Main air pipes screw into the side of a steel pressure tank; this fitting makes the connection, once for air in and once for air out.

- Thread: female 3 NPT (pipe 88.9 mm, 8 threads an inch), its axis radial to the tank.
- Tank wall: a cylinder of 914.4 mm outside diameter, 6.35 mm thick. The hole and a flat seat 0.8 mm deep are cut to suit the fitting.
- Free passage at least 70 mm.
- Working pressure 13.8 bar, test 17.9 bar. The fitting must make up for the wall section that its hole removes.
- Both sides of the wall can be reached for welding. The code asks for a throat of 4.45 mm on each side.
- It must find its own depth and squareness without a jig.
- At most 90 mm beyond the tank wall.
- 1,200 a year.

To locate itself, the fitting has a 134 mm flange that stops on the seat and a 129.6 mm pilot that fills the hole. It is turned from P355, which welds to the tank.

The 130 mm hole removes 130 × 6.35 = 826 mm² of wall section. The pilot, 19 mm long with 21.5 mm of steel a side, and the 8 mm flange rim return about 1,196 mm². The same thickness limits how far the welds distort the thread, which must still be chased with a taper tap after welding.

Fillets of 6.5 mm give throats of 4.6 mm. The rim is the land for the outer one. Inside, the 44 mm overall length leaves at least 7 mm of pilot showing even where the curved wall comes closest to its end.

The flange overlaps the hole by only 2 mm, because at its sides the tank curves about 4 mm away and weld metal must fill that space. The thread is 30 mm deep with a clear bore behind it, and passes more than the 70 mm asked.

The model, in build123d:

```python
"""Line coupling."""

from math import radians, tan
from typing import NamedTuple
from build123d import *

INCH = 25.4
NPT_TAPER, NPT_HEIGHT = 1 / 16, 0.75  # on the diameter; of the pitch
PORT_PLAY = 0.4  # a coupling's pilot in its hole, on the diameter
LEDGE = 2  # the flange's seat round the hole; narrow, so that the fillet fills it where the shell curves away
SHOULDER_ANGLE = radians(30)
EDGE, MOUTH = 1, 0.3  # chamfers round a coupling's ends; in its mouth, beyond the pipe's radius


class Port(NamedTuple):
    """A weld coupling with a female NPT taper thread to ASME B1.20.1. Its flange seats on the tank's wall, and its pilot passes through."""

    npt: str
    pipe: float  # the pipe's outside diameter
    tpi: float
    e1: float  # the standard's pitch diameter at the mouth
    flange: float  # diameter
    neck: float  # diameter at the face
    proud: float  # face above the seat
    length: float  # leaves a land of 7 or more for the fillet inside the shell
    thread: float  # its depth
    drill: float = 0  # the passage of a small port
    rim: float = 8  # the flange's upright edge, a land for the fillet outside

    @property
    def pitch(self):
        return INCH / self.tpi

    @property
    def major(self):
        # The thread is cut tapered, but drawn plain at the major diameter of its inner end
        return round(self.e1 + NPT_HEIGHT * self.pitch - self.thread * NPT_TAPER, 2)

    @property
    def relief(self):
        # Depth to which the thread's relief runs: right through a large port
        return self.thread + 3 * self.pitch if self.drill else self.length + EDGE

    @property
    def hole(self):
        return self.flange - 2 * LEDGE

    @property
    def pilot(self):
        return self.hole - PORT_PLAY

    @property
    def seat(self):
        return self.flange + 2 * EDGE


LINE = Port("3", 88.9, 8, 86.07, flange=134, neck=108, proud=25, length=44, thread=30)  # inlet and outlet


def coupling_outline(port):
    """(radius, z) from the face down the outside: neck, shoulder, rim, seat at z = 0, pilot and its lead-in."""
    neck, flange, pilot, end = port.neck / 2, port.flange / 2, port.pilot / 2, port.proud - port.length
    return [(neck - EDGE, port.proud), (neck, port.proud - EDGE), (neck, port.rim + (flange - neck) * tan(SHOULDER_ANGLE)),
            (flange, port.rim), (flange, 0), (pilot, 0), (pilot, end + EDGE), (pilot - EDGE, end)]


port = LINE

with BuildPart() as ring:
    with BuildSketch(Plane.XZ):
        Polygon(*coupling_outline(port), (0, port.proud - port.length), (0, port.proud), align=None)
    revolve(axis=Axis.Z)
    with Locations((0, 0, port.proud)):
        CounterSinkHole(port.major / 2, port.pipe / 2 + MOUTH, depth=port.relief, counter_sink_angle=90)
        if port.drill:
            Hole(port.drill / 2)

result = ring.part
```
